To change a fuse without tools, the user pulls a captive loop that lifts the fuse's upper end out of its clip; other metal in the open box can still be live at 600 V, and 9,000 loops are needed a year. The loop slides in a guide 16.7 x 4.7 mm at its mouth, with a recess 10.8 mm wide that runs 12.9 mm up from the guide's centre, under a fixed strap whose lower edge is 10 mm up and whose underside is 13.5 mm from the guide's floor. From that floor and centre, the 27 mm fuse's back is 26 mm out, the upper clip's centre 19.5 mm up and the lower clip's 107.5 mm down; the upper clip starts 10 mm up, its lips are 29.3 mm wide and end 52 mm out, the ferrule must rise 8.1 mm there to pass its neck, and barriers leave 38.6 mm across.

A finger goes near live metal here, so the loop has to insulate and must not snap. I injection mould it in flame-retardant polycarbonate, with a parting face that follows the loop, so the tool needs no slide.

- **Bar:** it lies 0.5 mm behind the fuse when pushed home, and is 38 mm wide between the barriers.
- **Stroke:** a 3 mm toe on the stem runs under the strap and stops there after 10.5 mm. The bar then lifts the fuse by 10 mm. With the lower clip as pivot, that is 10 x 127 / 107.5 = 11.8 mm at the upper clip, past the 8.1 mm that frees the ferrule.
- **Capture:** the toe laps the strap by 2.5 mm, so the puller cannot come out with the fuse.
- **Loop:** its 3.8 mm legs stand 30.2 mm apart inside, astride fuse and lips. They run straight out and then crank up in front of the clip, where a finger can hook in.
- **Stem:** 16 x 4 mm, a loose sliding fit in the guide.

CAD program (build123d, mm):

```python
"""Fuse puller."""

from math import cos, radians, sin
from build123d import *

SHEET = 1.5
PAN_T = 3
DIMPLE = 2
PAN = SHEET + DIMPLE + PAN_T  # from the back of the box to the base that holds the guide
FLOOR = 3
FERRULE = 27
CLIP_SEAT = 26
FUSE_H = 23
PULLER_W = 34
PULLER_T = 4
PULLER_KNEES = [(-26, 0), (-39, 20.5)]
PULLER_LEAN = 28
STEM_W = 16
TOE_W = 10
TOE_L = 12.5


def polar(r, angle):
    return Vector(r * cos(radians(angle)), r * sin(radians(angle)))


def outline(points, r=0):
    """A polygon with rounded corners, run counterclockwise."""
    points = [Vector(p) for p in points]
    if sum(a.cross(b).Z for a, b in zip(points, points[1:] + points[:1])) < 0:
        points.reverse()
    face = Face(Wire.make_polygon(points))
    return face.fillet_2d(r, face.vertices()) if r else face


def rect(x0, x1, y0, y1, r=0):
    return outline([(x0, y0), (x1, y0), (x1, y1), (x0, y1)], r)


def pad(face, z0, z1, draft=0, mode=Mode.ADD):
    """Extrudes a face from z0 to z1, narrowing by the draft."""
    face = face.moved(Pos(0, 0, z0))
    return extrude(face if z1 > z0 else -face, abs(z1 - z0), taper=draft, mode=mode)


PULLER_STEM = CLIP_SEAT + FUSE_H - (FERRULE + PULLER_T) / 2 - 0.5 - PAN - FLOOR  # pushed home, the bar lies just behind the fuse


def puller_leg(x, end=3.5):
    """The centre line of a leg: straight out below the clip, then cranked up in front of its lips."""
    with BuildLine() as path:
        FilletPolyline((0, 0), *PULLER_KNEES, polar(end, 180 - PULLER_LEAN) + PULLER_KNEES[-1], radius=10)
    return Plane.YZ.offset(x) * path.wire()


half, r = PULLER_W / 2, PULLER_T / 2
left, right = puller_leg(-half), puller_leg(half)
with BuildPart() as p:  # the bar lies along x at the origin, the stem along y
    with BuildLine():
        add([left, right])
        TangentArc(left @ 1, right @ 1, tangent=left % 1)
    with BuildSketch(Plane((-half, 0, 0), z_dir=(0, -1, 0))):
        Circle(r - 0.1)
    sweep()
    pad(rect(-half - r, half + r, -r, r + 2), -r, r)
    for x in (-half, half):  # lugs toward the clip
        pad(rect(x - r, x + r, -r, r), r, 9, 0.5)
    pad(rect(-STEM_W / 2, STEM_W / 2, 0, PULLER_STEM), -r, r)
    pad(rect(-TOE_W / 2, TOE_W / 2, PULLER_STEM - 3, PULLER_STEM), r, TOE_L, 0.5)  # stops under the strap

result = p.part
```
